Inside a motor's sealed terminal box, six brass studs at up to 380 V must be insulated from each other and from the earthed frame, and held against about 1.2 N m of nut torque at some 90 °C (40 °C air plus an estimated 50 K). Measured from the part's middle and the flat frame face under it, the studs stand at x = -15, 0 and 15, y = ±7.5 mm, each with an 8 mm hexagon from 8.5 to 11 mm up, a 6.5 mm collar ending at 16 mm and an M4 thread above, while the frame has M4 holes at x = ±7.5, y = 0, threaded 7.5 mm deep. The box's 1.2 mm floor begins at x = 14.5 mm, an 8 mm screw head reaches 5.2 mm high at x = 12.5, y = 13.5 mm, and the free room ends at x = -24 and 25.8 mm and at y = ±26.8 mm; make 50,000 a year.

Bakelite insulates and, as a thermoset, does not soften at 90 °C. I compression mould it round the studs, so each hexagon is locked against the nut's torque, with at least 3 mm of bakelite below it.

The board is a 44 x 29 mm slab on a narrower foot. The foot, 28 x 13 mm, stands on the frame inside the box's floor opening, with 0.5 mm to spare at its end. It lifts the slab to 5.5 mm, which clears the screw head by 0.3 mm.

Two M4 x 12 screws sit in wells between the studs. The well floors are 5 mm thick and rest on the frame through the foot, so tightening does not bend the slab. With a 0.9 mm lock washer the screws enter the frame by 6.1 mm, and their heads lie 3.5 mm below the slab's top.

A 3 mm boss round each stud lengthens the surface path between neighbours from 8.5 to about 14 mm. The bosses end 0.5 mm below the collars, so the nuts clamp the lugs on brass. Foot and slab have 2 degrees of draft.

CAD program (build123d, mm):

```python
"""Terminal board."""

from build123d import *

BASE = (Align.CENTER, Align.CENTER, Align.MIN)
DRAFT = 2
SCREW_D = 4
SCREW_HOLE = 4.5
STUD_PITCH = 15
BOARD, BOARD_H, BOARD_FOOT_W, BOARD_FOOT_H, WELL_D, WELL_Z, STUD_BOSS_D, STUD_BOSS_H = (44, 29, 7), 12.5, 13, 5.5, 8.6, 5, 11, 3
STUD_HEAD_AF, STUD_HEAD_H, STUD_COLLAR_D, STUD_COLLAR_H, STUD_L, STUD_Z = 8, 2.5, 6.5, 7.5, 13, 8.5
STUDS = [(i * STUD_PITCH, j * STUD_PITCH / 2) for j in (-1, 1) for i in (-1, 0, 1)]


def outline(*points):
    """A face through (u, v) points; a third number rounds that corner."""
    with BuildSketch() as sketch:
        with BuildLine():
            Polyline(*[p[:2] for p in points], close=True)
        make_face()
        for u, v, r in (p for p in points if len(p) == 3):
            fillet(sketch.vertices().sort_by_distance((u, v))[0], r)
    return sketch.sketch


def turned(*points):
    """An (r, z) outline revolved about z."""
    with BuildPart() as body:
        with BuildSketch(Plane.XZ):
            add(outline(*points))
        revolve(axis=Axis.Z)
    return body.part


def make_stud():
    """The hexagon lies buried in the board, and the lug is clamped on the collar."""
    top = STUD_COLLAR_H + STUD_L
    with BuildPart() as stud:
        with BuildSketch():
            RegularPolygon(STUD_HEAD_AF / 2, 6, major_radius=False)
        extrude(amount=STUD_HEAD_H)
        add(turned((0, 0), (STUD_COLLAR_D / 2, 0), (STUD_COLLAR_D / 2, STUD_COLLAR_H), (SCREW_D / 2, STUD_COLLAR_H), (SCREW_D / 2, top), (0, top)))
    return stud.part


def board_foot():
    with BuildPart() as foot:
        with BuildSketch():
            SlotCenterToCenter(STUD_PITCH, BOARD_FOOT_W)
        extrude(amount=BOARD_FOOT_H, taper=-DRAFT)
    return foot.part


def board_moulding():
    """A slab on a foot, which stands on the frame; its two screws lie in wells between the studs."""
    with BuildPart() as board:
        add(board_foot())
        with BuildSketch(Plane.XY.offset(BOARD_FOOT_H)):
            RectangleRounded(*BOARD)
        extrude(amount=BOARD_H - BOARD_FOOT_H, taper=DRAFT)
        with Locations([(x, y, BOARD_H) for x, y in STUDS]):  # bosses lengthen the creepage path
            Cone(STUD_BOSS_D / 2, STUD_BOSS_D / 2 - 0.3, STUD_BOSS_H, align=BASE)
        with GridLocations(STUD_PITCH, 0, 2, 1):
            add(turned((0, 0), (SCREW_HOLE / 2, 0), (SCREW_HOLE / 2 + 0.1, WELL_Z), (WELL_D / 2 - 0.1, WELL_Z), (WELL_D / 2 + 0.1, BOARD_H), (0, BOARD_H)), mode=Mode.SUBTRACT)
    return board.part


with BuildPart() as board:
    add(board_moulding())
    with Locations([(x, y, STUD_Z) for x, y in STUDS]):
        add(make_stud(), mode=Mode.SUBTRACT)

result = board.part
```
